Behind a drone's fuel tank stands a cross frame where the tank floor, engine bay and wing centre meet. Datum: fuselage parting plane and centre line.

It has to
- fill the fuselage section, about 168 mm to either side and 78 mm deep, up to a flat deck at 97 mm;
- rise through the deck, within 126 mm of the centre line, to the wing fairing's inside, about 143 mm up in the middle;
- clear seam strips 14 mm tall at the parting;
- take these tabs: tank tray, two of 24 x 6 mm, 60 mm out at -63; rear tray, one of 24 x 4 mm, central at -6; engine bearers, 6 x 24 mm, 50 mm out at 32; centre ribs, 8 x 16 mm, 120 mm out at 86;
- pass fuel hose, throttle lead and ignition leads through the middle, and the tank's filler hose on the left, about 94 mm out and 34 mm up;
- back the rear legs' mounting, which sees up to 880 N in a hard landing, and half of a 15 kg payload.

Yearly need: 60.

Seven tabs of four kinds meet here, so their slots set the layout and the openings take what is left. I cut the frame by laser from 4 mm birch plywood, which places all slots in one pass, then varnish it, but leave bare its rim below the deck, the slots and the places where the leg and payload blocks are glued on.

Each slot is 0.3 mm larger than its tab both ways, enough to assemble a skeleton with many joints before the glue sets.

Three windows lighten it. The middle one, 74 mm wide from 8 to 122 mm up, passes hose and leads. The side ones are 76 mm wide and 110 mm tall, and the left one passes the filler hose. Between them and the engine bearers' slots remain strips of just under 10 mm. Narrower still, about 3 mm, is the wood between each centre rib's slot and the corner at the deck, which the bonded tab has to support. I keep almost 16 mm between the side windows and the tank tray's slots, because leg and payload loads enter along the lower edge.

The upper part is one piece with the rest, so the wing's centre ribs and the engine's bearers are tied together without a joint at the deck.

CAD program (build123d, mm):

```python
"""Rear frame, drawn flat: x to the left of the centre line, y up from the parting, z forward from its rear face.

In the tables and functions, x runs forward along the fuselage, y to the left and z up.
"""

import math
from bisect import bisect
from build123d import *

SIDES = (1, -1)
POD_Z = 370
WING_Z = 467
DECK = WING_Z - POD_Z  # the chord plane above the pod's parting
BOND = 0.1
SKIN_DRAFT = 3
SEAM_STRIP, SEAM_GAP = (14, 1), 0.15  # backs the butt joint of two shells: width and thickness, glue line
POD_WALL = 1.5
POD_ROWS = [  # x, half width, height and fullness above the parting, depth and fullness below it
    (-535, 72, 112, 2.8, 24, 2.4),
    (-450, 118, 130, 2.9, 58, 2.8),
    (-370, 150, 139, 3.0, 78, 3.2),
    (-280, 172, 145, 3.2, 80, 3.4),
    (-150, 183, 150, 3.2, 80, 3.4),
    (150, 186, 147, 3.2, 80, 3.4),
    (260, 186, 151, 3.0, 80, 3.4),
    (400, 184, 170, 2.7, 80, 3.2),
    (540, 182, 182, 2.5, 80, 3.0),
    (660, 174, 174, 2.4, 78, 2.8),
    (760, 152, 146, 2.3, 73, 2.5),
    (840, 117, 102, 2.2, 60, 2.3),
    (900, 64, 50, 2.1, 36, 2.1),
    (926, 35, 25, 2.0, 20, 2.0),
]
TAIL_X = POD_ROWS[0][0]
POD_SEAM_XS = (-500, -50, 400, 850)  # ends of the seam strips
HATCH_X, HATCH_Z, HATCH_SLOPE = 150, 116, 5.5  # rear end of the hatch's seat, which falls toward the nose
SILL_T = 3
SILL_XS = (145, 778, 812)
HUMP_ROWS = [  # fairing of the centre wing: x, half width, height, fullness, lean of its flanks
    (-535, 45, 15, 2.0, 0.20),
    (-450, 93, 34, 2.0, 0.30),
    (-380, 140, 42, 2.0, 0.40),
    (-320, 182, 46, 2.0, 0.48),
    (-270, 208, 49, 2.0, 0.50),
    (-150, 226, 53, 2.1, 0.45),
    (0, 226, 55, 2.2, 0.35),
    (80, 203, 53, 2.3, 0.26),
    (150, 165, 50, 2.4, 0.17),
]
FRAME_T, FIREWALL_T, FRAME_GAP, WINDOW_R = 4, 8, 0.1, 14
NOSE_FRAME_X, BATTERY_FRAME_X, PAYLOAD_FRAME_X, FRONT_FRAME_X, REAR_FRAME_X = 790, 572, 288, 140, -291
FIREWALL_X = TAIL_X + FIREWALL_T / 2
FRAME_NECKS = {FRONT_FRAME_X: 158, REAR_FRAME_X: 126}  # half the width of what rises into the centre wing
TAB, TAB_PLAY = 24, 0.3
TRAYS = {  # rear and front frame, top face, thickness, half width, y of the tabs
    "battery": (BATTERY_FRAME_X, NOSE_FRAME_X, -44, 4, 104, (-45, 45)),
    "payload": (PAYLOAD_FRAME_X, BATTERY_FRAME_X, -60, 6, 110, (-60, 60)),
    "power": (FRONT_FRAME_X, PAYLOAD_FRAME_X, -52, 3, 92, (-28, 28)),
    "tank": (REAR_FRAME_X, FRONT_FRAME_X, -60, 6, 125, (-60, 60)),
    "rear": (FIREWALL_X, REAR_FRAME_X, -4, 4, 60, (0,)),
}
WEBS = {  # rear and front frame, y, thickness, lower edge, middle and height of the tabs
    "centre rib": (REAR_FRAME_X, FRONT_FRAME_X, 120, 8, 78, 86, 16),
    "engine bearer": (FIREWALL_X, REAR_FRAME_X, 50, 6, -4, 32, TAB),
}
WING_WALL = 1.0
NOTCH_PLAY = 0.5
BOOM_ROWS = [  # as for the pod
    (-985, 21, 21, 2.0, 21, 2.0),
    (-930, 26, 24, 2.7, 24, 2.6),
    (-860, 33, 27, 3.8, 28, 3.4),
    (-800, 41, 28, 4.0, 28, 3.4),
    (-750, 44, 28, 4.0, 28, 3.4),
    (-690, 40, 28, 4.0, 28, 3.4),
    (-600, 31, 28, 4.0, 28, 3.4),
    (-520, 30, 28, 4.0, 28, 3.4),
    (-350, 30, 28, 4.0, 28, 3.4),
    (-260, 30, 28, 4.0, 42, 3.0),
    (-160, 30, 28, 4.0, 28, 3.4),
    (400, 30, 28, 4.0, 28, 3.4),
    (480, 31, 28, 4.0, 28, 3.4),
    (560, 40, 28, 4.0, 28, 3.4),
    (620, 43, 28, 4.0, 28, 3.2),
    (668, 35, 25, 3.2, 24, 2.6),
    (700, 21, 16, 2.4, 15, 2.2),
    (718, 8, 7, 2.0, 7, 2.0),
]


def tan(angle):
    return math.tan(math.radians(angle))


def polar(radius, angle):
    return radius * math.cos(math.radians(angle)), radius * math.sin(math.radians(angle))


def spaced(first, last, count):
    return [first + (last - first) * k / (count - 1) for k in range(count)]


def crossing(gap, low, high):
    """Where gap() changes its sign between low and high."""
    for _ in range(32):
        mid = (low + high) / 2
        low, high = (mid, high) if (gap(mid) > 0) == (gap(low) > 0) else (low, mid)
    return low


def blend(rows, x):
    """The sizes at station x, on smooth curves through the rows that never overshoot them."""
    last = len(rows) - 2
    k = min(max(bisect([row[0] for row in rows], x) - 1, 0), last)

    def slope(i, j):
        p, q = ((rows[m + 1][j] - rows[m][j]) / (rows[m + 1][0] - rows[m][0]) for m in (max(i - 1, 0), min(i, last)))
        return 2 * p * q / (p + q) if p * q > 0 else 0

    h = rows[k + 1][0] - rows[k][0]
    t = (x - rows[k][0]) / h
    return [(1 + 2 * t) * (1 - t) ** 2 * rows[k][j] + t * (1 - t) ** 2 * h * slope(k, j)
            + t * t * (3 - 2 * t) * rows[k + 1][j] + t * t * (t - 1) * h * slope(k + 1, j) for j in range(1, len(rows[0]))]


def halves(rows):
    """A body's rows as an upper and a lower half, whose flanks lean in from the parting by the draft."""
    return [tuple((r[0], r[1], r[k], r[k + 1], tan(SKIN_DRAFT) * r[k] / r[1]) for r in rows) for k in (2, 4)]


(BACK, BELLY), (BOOM_TOP, BOOM_BOTTOM), HUMP = halves(POD_ROWS), halves(BOOM_ROWS), tuple(HUMP_ROWS)


def hull_point(rows, x, angle, inset=0.0):
    """y and height of a half hull at station x, angle degrees round from its left rim, inset under the skin."""
    def on_skin(x, angle):
        width, height, full, lean = blend(rows, x)
        across, up = polar(1, angle)
        reach = (abs(across) ** full + max(up, 0) ** full) ** (-1 / full)
        return width * (1 - lean * reach * up) * reach * across, height * reach * up

    y, z = on_skin(x, angle)
    if not inset:
        return y, z
    (y0, z0), (y1, z1), (y2, z2) = on_skin(x, angle - 0.1), on_skin(x, angle + 0.1), on_skin(x + 0.1, angle)
    run = math.hypot(y1 - y0, z1 - z0)
    out_y, out_z = (z1 - z0) / run, (y0 - y1) / run
    depth = inset * math.hypot(1, ((y2 - y) * out_y + (z2 - z) * out_z) / 0.1)
    return y - depth * out_y, z - depth * out_z


def hull_width(rows, x, height, inset=0.0):
    return hull_point(rows, x, crossing(lambda a: hull_point(rows, x, a, inset)[1] - height, -3, 90), inset)[0]


def hull_height(rows, x, y, inset=0.0):
    return hull_point(rows, x, crossing(lambda a: hull_point(rows, x, a, inset)[0] - abs(y), 0, 90), inset)[1]


def seat_z(x):
    """Height of the rim that the pod's back is trimmed to: under the centre wing, and ahead of it under the hatch."""
    return HATCH_Z - (x - HATCH_X) * tan(HATCH_SLOPE) if x >= SILL_XS[0] else DECK - BOND / 2


def seam_face(upper, lower, inset, x):
    """y of a seam strip's face, inset under the skin: at its edges and at the parting."""
    return [min(hull_width(rows, x, z, inset + SEAM_GAP) for rows in (upper, lower)) for z in (SEAM_STRIP[0] / 2, 0)]


def seam_notches(upper, lower, wall, xs):
    """What a frame between stations xs leaves free for the seam strips."""
    inner = min(seam_face(upper, lower, wall + SEAM_STRIP[1], x)[0] for x in xs) - BOND
    with BuildSketch() as notches:
        with Locations([(s * (inner + 5), 0) for s in SIDES]):
            Rectangle(10, SEAM_STRIP[0] + NOTCH_PLAY)
    return notches.sketch


def half_section(rows, side, xs, inset):
    """Points of half a hull's inside that fit at all stations xs."""
    return [(y, side * z) for y, z in (min((hull_point(rows, x, a, inset) for x in xs), key=lambda p: math.hypot(*p)) for a in spaced(0, 180, 25))]


def inside(upper, lower, xs, inset):
    """The room between two half hulls as a sketch."""
    top, bottom = half_section(upper, 1, xs, inset), half_section(lower, -1, xs, inset)
    rim = min(top[0][0], bottom[0][0])
    with BuildSketch() as room:
        with BuildLine():
            for points in (top, bottom):
                Spline((rim, 0), *points[1:-1], (-rim, 0))
        make_face()
    return room.sketch


def frame_thickness(x):
    return FIREWALL_T if x == FIREWALL_X else FRAME_T


x = REAR_FRAME_X
windows = [*((s * 101, -44, 66, 76) for s in SIDES), (0, 8, 122, 74)]
holes = ()
outline = None

t = frame_thickness(x)
faces = (x - t / 2, x + t / 2)
with BuildPart() as piece:
    with BuildSketch():
        add(outline or inside(BACK, BELLY, faces, POD_WALL + FRAME_GAP))
        top = seat_z(faces[1]) - (SILL_T + BOND / 2 if x > SILL_XS[0] else BOND)
        with Locations((0, top)):
            Rectangle(500, 200, align=(Align.CENTER, Align.MIN), mode=Mode.SUBTRACT)
        if POD_SEAM_XS[0] < x < POD_SEAM_XS[-1]:
            add(seam_notches(BACK, BELLY, POD_WALL, faces), mode=Mode.SUBTRACT)
        if neck := FRAME_NECKS.get(x):
            crown = [(y, DECK + min(hull_height(HUMP, at, y, WING_WALL + FRAME_GAP) for at in faces)) for y in spaced(-neck, neck, 25)]
            with BuildLine():
                Spline(*crown)
                Polyline(crown[-1], (neck, top - 5), (-neck, top - 5), crown[0])
            make_face()
        for y, low, high, width in windows:
            with Locations((y, (low + high) / 2)):
                RectangleRounded(width, high - low, min(WINDOW_R, min(width, high - low) / 2 - 1), mode=Mode.SUBTRACT)
        for y, z, d in holes:
            with Locations((y, z)):
                Circle(d / 2, mode=Mode.SUBTRACT)
        for *ends, z, thick, _, tabs in TRAYS.values():
            if x in ends and x != FIREWALL_X:
                with Locations([(y, z - thick / 2) for y in tabs]):
                    Rectangle(TAB + TAB_PLAY, thick + TAB_PLAY, mode=Mode.SUBTRACT)
        for *ends, y, thick, _, z, height in WEBS.values():
            if x in ends:
                with Locations([(s * y, z) for s in SIDES]):
                    Rectangle(thick + TAB_PLAY, height + TAB_PLAY, mode=Mode.SUBTRACT)
    extrude(amount=t, dir=(0, 0, 1))

result = piece.part
```
